The support guides a vacuum capacitor's moving electrode and carries its drive nut; 1,000 a year. Datum: the capacitor's top face, up positive, in mm.

- Top plate: 28.5 bore, three M3 threads on a 38 circle. The support is shifted onto the electrode's axis before tightening.
- Bellows below: 22 bore, 1 bar inside, tends to bow. Its upper end is fixed at -6.8; its moving end rises to -71.5.
- Sliding tube: 13.92 across, top at -35.8, rising 14.3. A 12 wide, 3 high shoulder on it must stop at -18.5. An 8 mm screw continues upward.
- Thrust bearing 18 × 5.5, lower face at -16.5, loaded with 180 N. The nut is 16 across below its 18.12 land, which runs from +18 to +22; a 2 mm pin is driven across it at +16.
- Ring above: needs a 44.5 h7 spigot, 5 high. Its ceiling is at +6, with a 29 bore.

The tube brings heat that must reach the top plate. The bellows must breathe.

One turned piece does all this, so that guide and bearing seat share an axis. Aluminium 6061-T6 carries the tube's heat up to the plate and is light.

Below the flange a 20.95 tube reaches down to -70.7. It stands 0.5 inside the bellows and keeps it from bowing, and stays 0.8 clear of the rising end. Its 14 bore guides the sliding tube over about 34 at the lowest position.

A 2 mm floor from -18.5 to -16.5 is both the shoulder's stop and the bearing's seat, with a 9.3 hole for the screw. Above it an 18.2 bore takes bearing and nut and runs up through a 21 boss.

The flange is 44.48 × 5. Notches 2 deep sink the M3 heads below the ring's ceiling. A neck of 28 × 6 stiffens the tube's root and leaves 0.25 all round for setting the axis, of which the 3.4 screw holes allow 0.2.

Two 3 mm cross holes, at +16 and -8, let the bellows breathe; the upper one also lets the pin's punch in.

The part in build123d (millimetres):

```python
"""Bearing support. Its long tube guides the lead tube, takes its heat to the top plate, and keeps the sealing bellows from bowing.

The part's lower end is at z = 0, which puts the capacitor's top face at z = 70.7. The heights among the constants count from the capacitor's underside, 115 below that face.
"""

from build123d import *

CLEAR = {3: 3.4, 4: 4.5, 5: 5.5}
EDGE = 0.3  # broken edges
PLAY = 0.05
BODY_H = 115
FIXED_T = 9
TOP_BORE = 28.5  # lets the bearing support be set on the electrode's axis after brazing
STRIP_H = 14
END_GAP = 2.2
STRIP_SUNK = 0.3
STROKE, OVERLAP = 14.3, STRIP_H - STRIP_SUNK - END_GAP
MOVING_Z = FIXED_T + OVERLAP + 2 * END_GAP
MOVING_T = 2
CUFF = 1.5
CUFF_LEAD_IN = 0.8
SOCKET_H = 2
SEAT = CUFF + CUFF_LEAD_IN
BELLOWS_Z = MOVING_Z + MOVING_T
TUBE_D = 14
TUBE_L = 52
SPANNER_H = 3
TUBE_Z = BELLOWS_Z + SEAT - SOCKET_H
TUBE_TOP = TUBE_Z + TUBE_L
BOSS_D, BOSS_BORE, BOSS_TOP, FLOOR_T, FLOOR_HOLE = 21, 18.2, BODY_H + 22, 2, 9.3
FLANGE_D, FLANGE_T, FLANGE_CIRCLE, NOTCH_W, NOTCH_H = 44.5, 5, 38, 7, 2
NECK_D, NECK_H = TOP_BORE - 0.5, 6  # under the flange: stiffens the guide against the electrodes' sideways pull
NOSE_CLEAR, NOSE_ROUND = 0.8, 1.5
SUPPORT_Z = BELLOWS_Z + SEAT + STROKE + NOSE_CLEAR
FLOOR_Z = TUBE_TOP + SPANNER_H + STROKE  # the floor's underside is the stop at least capacitance
SHAFT_PLAY = 0.02
CROSS_PIN_Z = BOSS_TOP - 6
PORT_D, PORT_Z = 3, (CROSS_PIN_Z, BODY_H - 8)  # across the support: for the pin's punch, and to let the bellows breathe
UP = (Align.CENTER, Align.CENTER, Align.MIN)


def rounds(*steps, mode=Mode.ADD):
    """Cylinders on the axis of the piece in hand, each (diameter, from z, to z)."""
    for d, low, high in steps:
        with Locations((0, 0, low)):
            Cylinder(d / 2, high - low, align=UP, mode=mode)


def bores(*steps):
    rounds(*steps, mode=Mode.SUBTRACT)


def rims(piece, *circles):
    """The circular edges of a piece, each (diameter, z)."""
    return [e for e in piece.edges().filter_by(GeomType.CIRCLE) for d, z in circles
            if abs(e.radius - d / 2) + abs(e.arc_center.Z - z) < 0.001]


def open_slot(width):
    """A slot that runs outward from each place in hand."""
    Circle(width / 2)
    Rectangle(2 * width, width, align=(Align.MIN, Align.CENTER))


FLANGE_HOLES = PolarLocations(FLANGE_CIRCLE / 2, 3, 90).locations

floor, flange, top = FLOOR_Z - SUPPORT_Z, BODY_H - SUPPORT_Z, BOSS_TOP - SUPPORT_Z
spigot = FLANGE_D - SHAFT_PLAY  # 44.5 h7 centres the ring
with BuildPart() as support:
    rounds((BOSS_D - PLAY, 0, flange), (NECK_D, flange - NECK_H, flange), (spigot, flange, flange + FLANGE_T), (BOSS_D, flange, top))
    bores((TUBE_D, 0, floor), (FLOOR_HOLE, 0, top), (BOSS_BORE, floor + FLOOR_T, top))
    fillet(rims(support, (BOSS_D - PLAY, 0)), NOSE_ROUND)
    chamfer(rims(support, (TUBE_D, 0), (NECK_D, flange - NECK_H), (spigot, flange + FLANGE_T), (BOSS_D, top), (BOSS_BORE, top)), EDGE)
    with BuildSketch(Plane.XY.offset(flange + FLANGE_T)), Locations(FLANGE_HOLES):
        open_slot(NOTCH_W)
    extrude(amount=-NOTCH_H, mode=Mode.SUBTRACT)
    with Locations(FLANGE_HOLES):
        Hole(CLEAR[3] / 2)
    with Locations([Pos(Z=z - SUPPORT_Z) * Rot(Y=90) for z in PORT_Z]):
        Hole(PORT_D / 2)

result = support.part
```
